The shaft joins a drone motor's outer rotor to its bearings. Heights are from the lower bearing's underside. Two 6901 bearings (12 mm bore, 6 wide) sit at 0 to 6 and 19.5 to 25.5 mm; their inner rings are bonded on. The rotor's hub has a 12.00 mm bore from 28.5 to 42 mm, then a pocket 17 mm wide and 2 deep up to its top face at 44. The propeller's plate, 3 mm thick, lies on that face and centres on the shaft with a 10 mm hole. The propeller pulls up with 137 N at up to 3,840 rpm; its torque goes straight into the hub. A DIN 6799 clip, size 9, and a 0.3 mm shim hold the shaft under the lower bearing, where there is 4 mm of room. It works in damp air. 1,800 a year.

Thrust tries to lift the rotor off, so the shaft holds it by shape and not by friction alone. A 16 mm head sits in the hub's pocket and bears on its floor; at the bottom the clip bears on the lower bearing through the shim. The 1.75 mm of shaft below the clip's groove is sheared at under 3 MPa by 137 N.

No driving torque passes through it and the bearing rings are bonded, so nothing rubs and it needn't be hard. I choose 303 stainless, which turns freely and doesn't rust in damp air.

The journal is ground to 11.98 mm and slides through both bearings. Above them the shaft grows to 12.03, a 0.03 mm press in the hub, with a 1 mm taper to start it. The head is 1.8 mm thick and stays 0.2 below the hub's face, so the propeller seats on the hub. A 9.95 mm pilot rises 2.8 mm to centre it. The tail ends 3.2 mm down, inside the room given.

The model, in FreeCAD:

```python
"""Motor shaft."""

import math
import FreeCAD as App
import Part
from FreeCAD import Vector

LEAD = 0.4  # lead-in chamfer of bores and spigots
CENTRE_HOLE = 1.8  # depth of the 60 degree centre in a turned pin or shaft
BEARING_BORE = 12
JOURNAL_PLAY = 0.02
BELL_ROOF = 28.5
BELL_HUB_TOP = 44
SHAFT_PRESS, SHAFT_HEAD_D, SHAFT_HEAD_H, SHAFT_TAIL, CLIP_GROOVE_D, CLIP_GROOVE_W = 0.03, 16, 2, 3.2, 9, 1.15
SHIM_T = 0.3
PILOT_D, PILOT_H = 10, 2.8  # propeller seat with a 10 pilot


def profile(points):
    """Half a section through a round piece, as (radius, z) corners."""
    corners = [Vector(r, 0, z) for r, z in points]
    return Part.Face(Part.makePolygon(corners + corners[:1]))


SHAFT_SHOULDER = BELL_HUB_TOP - SHAFT_HEAD_H

journal = (BEARING_BORE - JOURNAL_PLAY) / 2
seat = (BEARING_BORE + SHAFT_PRESS) / 2
pilot = (PILOT_D - 0.05) / 2
top = BELL_HUB_TOP + PILOT_H

shaft = profile([
    (0, CENTRE_HOLE - SHAFT_TAIL),
    (CENTRE_HOLE * math.tan(math.pi / 6), -SHAFT_TAIL),
    (journal - LEAD, -SHAFT_TAIL),
    (journal, LEAD - SHAFT_TAIL),
    (journal, BELL_ROOF),
    (seat, BELL_ROOF + 1),
    (seat, SHAFT_SHOULDER),
    (SHAFT_HEAD_D / 2, SHAFT_SHOULDER),
    (SHAFT_HEAD_D / 2, BELL_HUB_TOP - 0.2),
    (pilot, BELL_HUB_TOP - 0.2),
    (pilot, top - LEAD),
    (pilot - LEAD, top),
    (0, top),
]).revolve(Vector(0, 0, 0), Vector(0, 0, 1), 360)

# groove for DIN 6799 9
groove_base = Vector(0, 0, -SHIM_T - CLIP_GROOVE_W)
groove = Part.makeCylinder(BEARING_BORE, CLIP_GROOVE_W, groove_base).cut(
    Part.makeCylinder(CLIP_GROOVE_D / 2, CLIP_GROOVE_W, groove_base))
shaft = shaft.cut(groove)

result = shaft
Part.show(result)
```
